A small two-belt conveyor for 50 kg magazines needs the plate along one side of its frame, 200 a year, which carries half the load and can be taken off by hand when the endless belts are changed. With y from the middle of the belts' run and z from their top, its inner face meets a drive shaft at y = 225, z = -22, in a 15 × 24 × 5 mm ball bearing, an idler pin at y = -225, z = -22, held by one M6 screw and moved to tension the belt, two cross bars at y = ±174 with M5 threads 8 mm either side at z = -72.5, and a belt bed with M4 threads at y = 0 and ±140, z = -13.5. A load guide sits on top at z = -6 (M5 at y = ±92 and ±185), a pan closes the underside at z = -80 (M4 at y = 0 and ±225), three sensor leads, 3 to 4 mm thick, pass in a grommet at y = 0, z = -52, and there is room for 20 mm of thickness and 507 mm of length.

Screws enter this plate from its face and from both edges, and that sets the thickness. In 12 mm of 6061 an M5 thread in the edge keeps 3.5 mm on either side. Half the load is only about 250 N, so strength doesn't decide.

The outline, 506 × 74 mm, is laser-cut, and the mill is used only where a fit, a sunk head or a thread in an edge needs it. The bearing's seat is 5 mm deep and tight on the outer ring, so the bearing stays in the plate while the shaft slides out. A 21 mm hole behind it lets a drift push a worn bearing out.

The idler's hole is a slot, 14 × 6.6 mm, which gives its M6 screw 8 mm of belt tension. The screws into the bars and the bed have sunk heads. The leads and their grommet take a 16 mm hole at y = 0; there is a second one at y = -174, which only the opposite plate's cable needs, so it can be left out here. The plate is left bare.

The model, in FreeCAD:

```python
"""Front side plate."""

import FreeCAD as App
import Part
from FreeCAD import Vector

SKIN = 1.5
ARM_Y = 174
PLATFORM_X, PLATFORM_Y, PLATFORM_H, SIDE_T, SIDE_TOP = 200, 255, 80, 12, -6
SIDE_X = PLATFORM_X - SIDE_T
STRAND_T = 2.5
PULLEY_Y = 225
PULLEY_D = 39
AXLE_Z = -STRAND_T - PULLEY_D / 2
BAR_H = 15
BED_T = 12
STRIP_T = 5
BAR_TOP = BAR_H - PLATFORM_H
BED_TOP = -STRAND_T - STRIP_T
GUIDE_BLOCK_X = 194
PLATFORM_WAY_Z = -52
SHAFT_SEAT = 5
PITCH = {4: 0.7, 5: 0.8}
CLEARANCE = {4: 4.5, 5: 5.5}
COUNTERBORE = {4: 8, 5: 10}
SEAT = -0.01
LEAD_IN = 0.5
UP = Vector(0, 0, 1)
DOWN = Vector(0, 0, -1)
FORE = Vector(1, 0, 0)
AFT = Vector(-1, 0, 0)
SIGNS = (-1, 1)

BAR_END_SCREWS = [Vector(PLATFORM_X, i * ARM_Y + j * 8, BAR_TOP - BAR_H / 2) for i in SIGNS for j in SIGNS]
BED_SCREWS = [Vector(PLATFORM_X, y, BED_TOP - BED_T / 2) for y in (-140, 0, 140)]
GUIDE_SCREWS = [Vector(GUIDE_BLOCK_X, j * 185, SIDE_TOP) for j in SIGNS]
GUIDE_BLOCK_SCREWS = [Vector(GUIDE_BLOCK_X, j * 92, SIDE_TOP) for j in SIGNS]
PAN_SCREWS = [Vector(SIDE_X + SIDE_T / 2, y, -PLATFORM_H) for y in (-225, 0, 225)]
SHAFT_BEARING = Vector(SIDE_X, PULLEY_Y, AXLE_Z)
PLATFORM_WAYS = [Vector(PLATFORM_X, y, PLATFORM_WAY_Z) for y in (0, -ARM_Y)]


def slot(x, y, z, length, width, depth):
    """A slot along y with round ends, cut towards +x."""
    r = width / 2
    h = length / 2 - r
    a, b = Vector(x, y - h, z - r), Vector(x, y + h, z - r)
    c, d = Vector(x, y + h, z + r), Vector(x, y - h, z + r)
    wire = Part.Wire([
        Part.LineSegment(a, b).toShape(),
        Part.Arc(b, Vector(x, y + h + r, z), c).toShape(),
        Part.LineSegment(c, d).toShape(),
        Part.Arc(d, Vector(x, y - h - r, z), a).toShape(),
    ])
    return Part.Face(wire).extrude(FORE * depth)


def drilled(places, way, d, depth):
    """Holes that start at each place and go that way."""
    return [Part.makeCylinder(d / 2, depth, p, way) for p in places]


def bored(place, way, d, depth):
    """A seat with its lead-in."""
    return drilled([place], way, d, depth) + [Part.makeCone(d / 2 + LEAD_IN, d / 2, LEAD_IN, place, way)]


def tapped(places, way, thread, depth):
    return (drilled(places, way, thread, depth)
            + drilled(places, way, thread - PITCH[thread], depth + 3 * PITCH[thread]))


def counterbored(places, way, thread, depth, head):
    return drilled(places, way, CLEARANCE[thread], depth) + drilled(places, way, COUNTERBORE[thread], head)


def side_plate():
    end = PLATFORM_Y - SKIN - 0.5
    plate = Part.makeBox(SIDE_T, 2 * end, SIDE_TOP + PLATFORM_H, Vector(SIDE_X, -end, -PLATFORM_H))
    holes = bored(SHAFT_BEARING, FORE, 24 + SEAT, SHAFT_SEAT)  # seat of a 6802 bearing
    holes += drilled([SHAFT_BEARING], FORE, 21, SIDE_T)  # a drift pushes the bearing out through here
    holes.append(slot(SIDE_X, -PULLEY_Y, AXLE_Z, 14, 6.6, SIDE_T))  # slot for the belt's tension
    holes += drilled(PLATFORM_WAYS, AFT, 16, SIDE_T)  # cable ways
    holes += counterbored(BAR_END_SCREWS, AFT, 5, SIDE_T, 5)
    holes += counterbored(BED_SCREWS, AFT, 4, SIDE_T, 4)
    holes += tapped(GUIDE_SCREWS + GUIDE_BLOCK_SCREWS, DOWN, 5, 12)
    holes += tapped(PAN_SCREWS, UP, 4, 10)
    for hole in holes:
        plate = plate.cut(hole)
    return plate.removeSplitter()


result = side_plate()
Part.show(result)
```
